- The hand of a toy weight lifter: it lies flat on the side of a wooden forearm and carries one end of a barbell.
- Datum: the elbow axis, with distances along the forearm.
- A 6 mm elbow dowel passes through at 0 and is fixed to the hand. Another 6 mm dowel crosses the hand's plane at −26.5 mm and must stay clear.
- The forearm is 12 mm wide at the elbow and ends at 80 mm. From 15 mm on, one face slopes in, which leaves a tip 1 mm wide, 5.5 mm off the centre line toward −y.
- The barbell's 6 mm axle sits with its centre at 90 mm and is dropped in from the far end. A tape strap will go over it.
- Load on this hand: 0.75 N, with the forearm anywhere from 22 degrees above level to well past upright.
- Tape goes round the wrist from 50 to 68 mm.
- 2,000 a year. It should look like a hand.

With 0.75 N to carry, 0.5 mm card is enough if the wood backs it. The hand is glued along the forearm up to its tip at 80 mm. The wood tapers away from under the axle, so the load crosses about 9 mm of free card, at a slant, to reach the tip. A strip of card that long and 6 mm wide, held at one end only and with a modulus of 2 GPa, buckles at π² × 2000 × 0.0625 / (4 × 9²) = 3.8 N, five times the load.

The axle drops into a crook 6.2 mm wide and 5 mm deep, with rounded corners at the bottom. Its floor is at 87 mm, which puts the axle's centre at 90. The side walls reach 2 mm past that centre, so they hold the axle when the forearm leans. On the floor, 0.75 N over 6 × 0.5 mm is 0.25 MPa.

A 6.1 mm hole takes the elbow dowel. The edge behind it is notched and clears the second dowel by 2.5 mm. Fingers and elbow are free shapes, about 125 by 56 mm overall. The piece is flat, so a steel-rule die cuts it in one stroke.

The part in CadQuery (millimetres):

```python
"""Near hand."""

from math import tan
import cadquery as cq

DOWEL = 6
GLUE_HOLE = 6.1  # a fixed dowel slides in by hand and is glued
SLIP_HOLE = 6.2  # the crook's width, so that the axle drops in freely
CARD = 0.5
AXLE_AT = 90
CROOK_RADIUS, CROOK_DEPTH = 2.9, 2  # the axle drops into the crook of each thumb
CROOK_FLOOR = AXLE_AT - DOWEL / 2
CROOK = [
    (AXLE_AT + CROOK_DEPTH, SLIP_HOLE / 2), (CROOK_FLOOR, SLIP_HOLE / 2, CROOK_RADIUS),
    (CROOK_FLOOR, -SLIP_HOLE / 2, CROOK_RADIUS), (AXLE_AT + CROOK_DEPTH, -SLIP_HOLE / 2),
]
NEAR_HAND = [
    (99.5, -6), (95, -10, 9), (90.5, -10.5), (98, -14.5), (92.5, -19.5, 11), (87, -19), (89, -22, 11), (94.5, -24.5),
    (89, -27.5, 9), (82.5, -26.5, 4), (80, -23, 5), (80.5, -16.5), (73, -9.5, 7), (69, -8.5, 12), (42, -10.5, 70),
    (25.5, -15.5, 75), (0.5, -17.5, 135), (-15.5, -16), (-23, -10), (-20, 0, 8), (-25, 8, 8), (-26, 16, 15), (-23.5, 26, 7),
    (-16, 30, 9), (-8.5, 27.5, 25), (3, 19.5, 30), (8, 11), (16, 10, 65), (58.5, 14, 50), (74.5, 10.5, 4), (77.5, 12, 12),
    (85, 18.5, 12), (94, 18.5), (90, 14, 14), (90, 8), *CROOK,
]
HAND_HOLES = [(0, 0, GLUE_HOLE)]


def outline(corners):
    """The closed outline through a list of corners, rounded where a corner has a radius; the first is sharp."""
    points = [cq.Vector(*corner[:2]) for corner in corners]
    profile = cq.Workplane("XY").moveTo(*corners[0][:2])
    for corner, before, point, after in zip(corners[1:], points, points[1:], points[2:] + points[:1]):
        radius = sum(corner[2:])
        if radius:
            back, on = (before - point).normalized(), (after - point).normalized()
            setback = radius / tan(back.getAngle(on) / 2)
            start, end = point + back * setback, point + on * setback
            profile = profile.lineTo(start.x, start.y).tangentArcPoint((end.x, end.y), relative=False)
        else:
            profile = profile.lineTo(point.x, point.y)
    return profile.close()


def card(corners, holes, thickness=CARD):
    profile = outline(corners)
    for x, y, d in holes:
        profile = profile.moveTo(x, y).circle(d / 2)
    return profile.extrude(thickness)


result = card(NEAR_HAND, HAND_HOLES)
```
